A wiring loom about 8 mm thick climbs the inside of a robot's upper arm, next to a running toothed belt. It must be held to the wall at three places, 105 mm apart, and go in already tied to its support.

Requirements:
- The arm is a cast tube of 47 mm inside radius with a 5 mm wall.
- Two 3.4 mm holes pass through the wall, 160 mm apart along the tube and centred on the middle tie. M3 screws come in from outside; nobody can hold a nut inside.
- The belt passes 30 mm from this wall, measured square to it. Support and loom must stay clear of it.
- Cable ties are up to 5 mm wide and must not slide along.
- The load is the loom's own weight and the jerks of the arm.
- One per arm, 100 a year.

With no access for nuts, the support has to carry its own threads. I use a bar of 6.35 mm 6061 plate, standing on edge: 230 mm long and 8 mm high. The M3 threads run through the 8 mm height, with 1.7 mm of metal on each side of them.

The outline is laser cut and the threads are drilled and tapped in a jig. Three notches, 7 mm wide and 2.5 mm deep, lie in the edge that meets the wall. A tie passes under the bar there and can't slide, and 5.5 mm of height remains above it.

On the curved wall the bar bears on its two long corners, with its middle 0.1 mm clear, so it sits without rocking. Bar and loom together stand about 17 mm from the wall, which leaves some 13 mm to the belt. The corners are rounded to 2 mm.

CAD program (CadQuery, mm):

```python
"""Loom rail."""

import cadquery as cq

HEAVY = 6.35
LOOM_RAIL, RAIL_NOTCH = (230, 8, HEAVY), (7, 2.5)  # length, height, thickness; the notch for a tie
RAIL_TIES, RAIL_SCREWS = (-105, 0, 105), [(-80, 0), (80, 0)]
RAIL_THREAD = 3


def loom_rail_blank():
    """It stands on its edge in the tube; the upper loom is tied to it on the bench and goes in with it."""
    length, height, thickness = LOOM_RAIL
    notches = (
        cq.Workplane("XY")
        .pushPoints([(x, 0) for x in RAIL_TIES])
        .rect(RAIL_NOTCH[0], 2 * RAIL_NOTCH[1])
        .extrude(thickness)
        .edges("|Z")
        .fillet(1)
    )
    return (
        cq.Workplane("XY")
        .box(length, height, thickness, centered=(True, False, False))
        .edges("|Z")
        .fillet(2)
        .cut(notches)
    )


threads = (
    cq.Workplane("XZ", origin=(0, 0, HEAVY / 2))
    .pushPoints(RAIL_SCREWS)
    .circle(RAIL_THREAD / 2)
    .extrude(-LOOM_RAIL[1])
)

result = loom_rail_blank().cut(threads)
```
